Voltage taps are small aluminium angles welded to single turns on the front of a transformer coil. An electrician tightens an M6 bolt on them with about 8 Nm. The soft weld must not take that force, so something has to hold each tap's foot to the coil.

Sizes, from the middle of the coil's front face:
- coil outside 134 mm wide, 219 mm deep, corners of 32 mm radius;
- an insulating pad on the front, 70 mm wide and 2 mm thick;
- the foot on the pad, 20 mm wide and 3 mm thick, centred 18 mm to one side; its flat part runs 20 mm up from the weld, then bends outward;
- the next tap's weld, 29 mm above this one.

The holder touches live metal at up to 630 V and sees the 220 °C insulation class. 15,000 a year.

Anything screwed or clipped on would need metal beside a live turn. Glass tape, wound taut right round the coil and over the foot, needs none. Varnish then sets it hard and bonds it to the winding.

The band is 20 mm wide, the full flat length of the foot. It starts at the foot's welded end and stops where the bend begins, so it leaves the weld's edge open and the blade free for the bolt. Up to the next tap's weld 9 mm remain.

It is built up to 1 mm. From the coil's rounded corners the tape runs straight to the edges of the pad and the foot, so its tension presses the foot inward. When the bolt is turned, the foot bears on pad and tape instead of prying at the weld. Whether it holds the full 8 Nm without a second spanner on the bolt head is to be tested.

The part in build123d (millimetres):

```python
"""Tap band. Glass tape, wound taut round the coil and over a tap's foot, so that the weld takes no spanner's force.

The origin is on the coil's axis, at half the band's width, 10 mm above the foot's welded end. Z is up;
the coil's front face is at Y = -109.5, and the foot is on its +X side.
"""

from build123d import *

LEG_W = 70
STACK = 115
LEG_PLAY, FORMER_T, SECONDARY_T, BARRIER_T, PRIMARY_T = 1, 2, 13, 1, 15
FORMER_R = 1
DUCT = 20
SECONDARY_IN = LEG_PLAY + FORMER_T
BARRIER_IN = SECONDARY_IN + SECONDARY_T
PRIMARY_IN = BARRIER_IN + BARRIER_T
PRIMARY_OUT = PRIMARY_IN + PRIMARY_T
COIL_FRONT = STACK / 2 + DUCT + PRIMARY_OUT
TAP_T = 3
TAP_W = 20
TAP_X = 18
TAP_RISE = 2
BAND_W, BAND_T = 20, 1


def girth(off, duct):
    """Width, depth and corner radius of a coil, so far off the leg, drawn out at front and rear by the duct."""
    return LEG_W + 2 * off, STACK + 2 * (off + duct), FORMER_R + off - LEG_PLAY


with BuildSketch() as bound:
    RectangleRounded(*girth(PRIMARY_OUT, DUCT))
    for x, width, height in ((0, LEG_W, TAP_RISE), (TAP_X, TAP_W, TAP_RISE + TAP_T)):
        with Locations((x, -COIL_FRONT)):
            Rectangle(width, 2 * height)
    make_hull()
with BuildPart() as band:
    with BuildSketch():
        offset(bound.sketch, BAND_T, kind=Kind.INTERSECTION)
        add(bound.sketch, mode=Mode.SUBTRACT)
    extrude(amount=BAND_W / 2, both=True)

result = band.part
```
